One side of a robot's wrist needs a hollow pivot, with a small drive shaft turning inside it. Distances are from the wrist's centre, outward along the bend axis.

- Wrist: a 55 mm recess with its floor at 25 mm and four M3 threads on a 48.5 mm circle. The wrist ends at 33 mm.
- Forearm: a bearing 25 × 37 × 7 from 34 to 41 mm; its inner ring belongs on the pivot.
- Drive shaft: 8 mm, in two bearings 8 × 16 × 5, at 25 to 30 and 36 to 41 mm. Between their inner rings is a sleeve 10.5 mm across. A bevel gear pushes the shaft outward, and the inner bearing must take this. The outer one must slide against a 15 N wave washer, which needs 1 mm.

A side force of 210 N acts 168 mm from the axis; the wrist's other bearing is 62.5 mm away. 800 a year.

The side force puts 210 × 168 / 62.5 = 560 N on the pivot. It acts 8.5 mm from the flange, where the stem is 28 mm outside and 16 inside, and bends it with about 2.5 MPa. Aluminium is ample, so the part is turned from 6061-T6 bar.

A flange of 54.96 × 4 mm centres the pivot in the wrist and takes the four screws. The 28 mm stem ends at 34 mm in a shoulder for the forearm's bearing, whose 25.01 mm journal is a light press fit.

Inside, the inner shaft bearing is pressed into 15.99 mm, against a shoulder at 30 mm that takes the gear's thrust. The outer seat is 16.01 mm, so that bearing can slide. It begins at 35 mm and so leaves the wave washer its 1 mm. The 13.5 mm bore between them clears the sleeve by 1.5 mm all round.

CAD program (build123d, mm):

```python
"""Trunnion."""

import math
from collections import namedtuple
from build123d import *

LEAD_IN, EDGE_BREAK = 0.5, 0.3
SLIP = 0.04
TIGHT = 0.02
PITCH = {3: 0.5, 4: 0.7, 5: 0.8, 6: 1, 8: 1.25, 10: 1, 16: 1.5, 18: 1}
CLEAR = {3: 3.4, 4: 4.5, 5: 5.5, 6: 6.6}
DOWEL_FLOAT = 0.2  # each way along the radius, in a slot beside a close pilot
Holes = namedtuple("Holes", "face spots d depth kind through", defaults=("drill", False))  # kind: drill, tap, ream, sink
Seat = namedtuple("Seat", "face d rise fit cored", defaults=(False, 0))  # round, from its floor up; cored: the opening already there
Pocket = namedtuple("Pocket", "face outline rise")
DowelSlots = namedtuple("DowelSlots", "face spots d depth")  # right through, along the radius
Mouth = namedtuple("Mouth", "face d edge")  # a chamfer on a bore that was cut from the other side
Countersinks = namedtuple("Countersinks", "face spots d")  # they break the edges of holes that a hand meets
BackSinks = namedtuple("BackSinks", "face spots d depth")  # the same on the far mouths, cut through the holes
X, Y, Z = Vector(1, 0, 0), Vector(0, 1, 0), Vector(0, 0, 1)


def face(x, y, z, out):
    return Plane((x, y, z), Y if abs(out.X) > 0.9 else X, out)


def circle_of(count, d, first=0):
    return [(d / 2 * math.cos(a), d / 2 * math.sin(a)) for a in (math.radians(first + 360 * k / count) for k in range(count))]


def toward(spot):
    return Rot(0, 0, math.degrees(math.atan2(spot[1], spot[0])))


def dowel_slot(d, spots):
    """The pilot centres the piece; the dowel bears on this slot's flanks, and only clocks it."""
    with BuildSketch() as outline:
        with Locations([Pos(*spot) * toward(spot) for spot in spots]):
            SlotCenterToCenter(2 * DOWEL_FLOAT, d + SLIP)
    return outline.face()


FORE_SIDE = 41
FORK = 34
TRUNNION_SEAT, TRUNNION_D, TRUNNION_THICK = 25, 55, 4
TRUNNION_SCREWS = circle_of(4, 48.5, 45)
CROSS_BEARING = 16
CROSS_WIDE = 5
CROSS_GAP = 1
CROSS_SLEEVE = TRUNNION_SEAT + CROSS_WIDE, FORE_SIDE - CROSS_WIDE


def rod(plane, d, z0, z1, spot=(0, 0), d1=None):
    """A cylinder or cone along a plane's normal."""
    foot = Plane(plane.from_local_coords((*spot, z0)), plane.x_dir, plane.z_dir)
    return Solid.make_cone(d / 2, d1 / 2, z1 - z0, foot) if d1 is not None else Solid.make_cylinder(d / 2, z1 - z0, foot)


def prism(plane, outline, z0, z1):
    return Solid.extrude(plane.offset(z0) * outline, plane.z_dir * (z1 - z0))


def spun(plane, *runs):
    """A body of revolution about a plane's normal. Each run is a corner (r, z), or a list of them on a smooth curve."""
    edges, last = [], None
    for run in (*runs, runs[0]):
        points = [Vector(r, 0, z) for r, z in (run if isinstance(run, list) else [run])]
        if last is not None and (last - points[0]).length > 1e-6:
            edges.append(Edge.make_line(last, points[0]))
        if len(points) > 1:
            edges.append(Edge.make_three_point_arc(*points) if len(points) == 3 else Edge.make_spline(points))
        last = points[-1]
    return plane * Solid.revolve(Face(Wire(edges)), 360, Axis.Z)


def drilled_depth(holes):
    """How deep the drill's full diameter goes."""
    if holes.through:
        return holes.depth + (3.5 * PITCH[holes.d] if holes.kind == "tap" else 1.5 if holes.kind == "ream" else 0.5)
    return holes.depth + {"tap": 2 * PITCH.get(holes.d, 0), "ream": 0.6}.get(holes.kind, 0)


def drill_size(holes):
    return {"tap": holes.d - PITCH.get(holes.d, 0), "ream": holes.d - 0.2}.get(holes.kind, holes.d)


def machine(cuts):
    """Takes seats, pockets, facings and holes out of the piece that is being built."""
    for cut in cuts:
        if isinstance(cut, Holes):
            r, core, deep = cut.d / 2, drill_size(cut) / 2, drilled_depth(cut)
            full = cut.depth + (2 * PITCH[cut.d] if cut.through and cut.kind == "tap" else 0)
            step = [(r, -full), (core, -full)] if core < r else []
            point = 0 if cut.kind == "sink" else core * math.tan(math.radians(20))
            hole = spun(Plane.XY, (0, 0.2), (r, 0.2), *step, (core, -deep), (0, -deep - point))
            tools = [cut.face.location * Pos(*spot) * hole for spot in cut.spots]
        elif isinstance(cut, Seat) and cut.fit:
            r = cut.d / 2
            tools = [spun(cut.face, (0, 0), (r, 0), (r, cut.rise - LEAD_IN), (r + LEAD_IN, cut.rise), (0, cut.rise))]
        elif isinstance(cut, Mouth):
            tools = [rod(cut.face, cut.d - 1, -cut.edge - 0.5, 0, d1=cut.d + 2 * cut.edge)]
        elif isinstance(cut, DowelSlots):
            tools = [prism(cut.face, dowel_slot(cut.d, cut.spots), -cut.depth, 0)]
        elif isinstance(cut, Countersinks):
            tools = [rod(cut.face, cut.d - 1, -EDGE_BREAK - 0.5, 0, spot, cut.d + 2 * EDGE_BREAK) for spot in cut.spots]
        elif isinstance(cut, BackSinks):
            tools = [rod(cut.face.offset(-cut.depth), cut.d + 2 * EDGE_BREAK + 1, -0.5, EDGE_BREAK + 0.5, spot, cut.d - 1) for spot in cut.spots]
        elif isinstance(cut, Seat):
            tools = [rod(cut.face, cut.d, 0, cut.rise)]
        else:
            tools = [prism(cut.face, cut.outline if isinstance(cut, Pocket) else Face.make_rect(cut.length, cut.width), 0, cut.rise)]
        add(tools, mode=Mode.SUBTRACT)


Turned = namedtuple("Turned", "outside inside cuts grooves", defaults=((), (), ()))


def contour(steps, inner=False, edge=LEAD_IN):
    """The corners (r, z) of a stepped outside or bore, with a chamfer on each free edge."""
    way, points = -1 if inner else 1, []
    for k, (d, z0, z1) in enumerate(steps):
        a, b = (min(edge, max(way * (d - steps[j][0]) / 4, 0), (z1 - z0) / 4) if 0 <= j < len(steps) else min(edge, (z1 - z0) / 4) for j in (k - 1, k + 1))
        points += [(d / 2 - way * a, z0), (d / 2, z0 + a)] if a else [(d / 2, z0)]
        points += [(d / 2, z1 - b), (d / 2 - way * b, z1)] if b else [(d / 2, z1)]
    return points


def edge_break(shape):
    wall = (shape.outside[0][0] - shape.inside[0][0]) / 2 if shape.inside else math.inf
    return min(0.3 * wall, LEAD_IN)


def top(z):
    return face(0, 0, z, Z)


def trunnion():
    """Carries a 6805. The inner 688 is pressed onto its shoulder and takes the mitre gear's thrust; the outer one slides (H6) against a wave washer."""
    z, near, far = TRUNNION_SEAT + TRUNNION_THICK, CROSS_SLEEVE[0], CROSS_SLEEVE[1] - CROSS_GAP
    return Turned([(TRUNNION_D - SLIP, TRUNNION_SEAT, z), (28, z, FORK), (25 + TIGHT / 2, FORK, FORE_SIDE)],
                  [(CROSS_BEARING - TIGHT / 2, TRUNNION_SEAT, near), (13.5, near, far), (CROSS_BEARING + TIGHT / 2, far, FORE_SIDE)],
                  [Holes(top(z), TRUNNION_SCREWS, CLEAR[3], TRUNNION_THICK, through=True)])


shape = trunnion()

edge = edge_break(shape)
bore = contour(shape.inside, True, edge) or [(0, shape.outside[0][1]), (0, shape.outside[-1][2])]
with BuildPart() as piece:
    with BuildSketch(Plane.XZ):
        Polygon(*contour(shape.outside, False, edge), *bore[::-1], align=None)
    revolve(axis=Axis.Z)
    for d, z0, z1 in shape.grooves:
        add(spun(Plane.XY, (d / 2, z0), (d, z0), (d, z1), (d / 2, z1)), mode=Mode.SUBTRACT)
    machine(shape.cuts)

result = piece.part
```
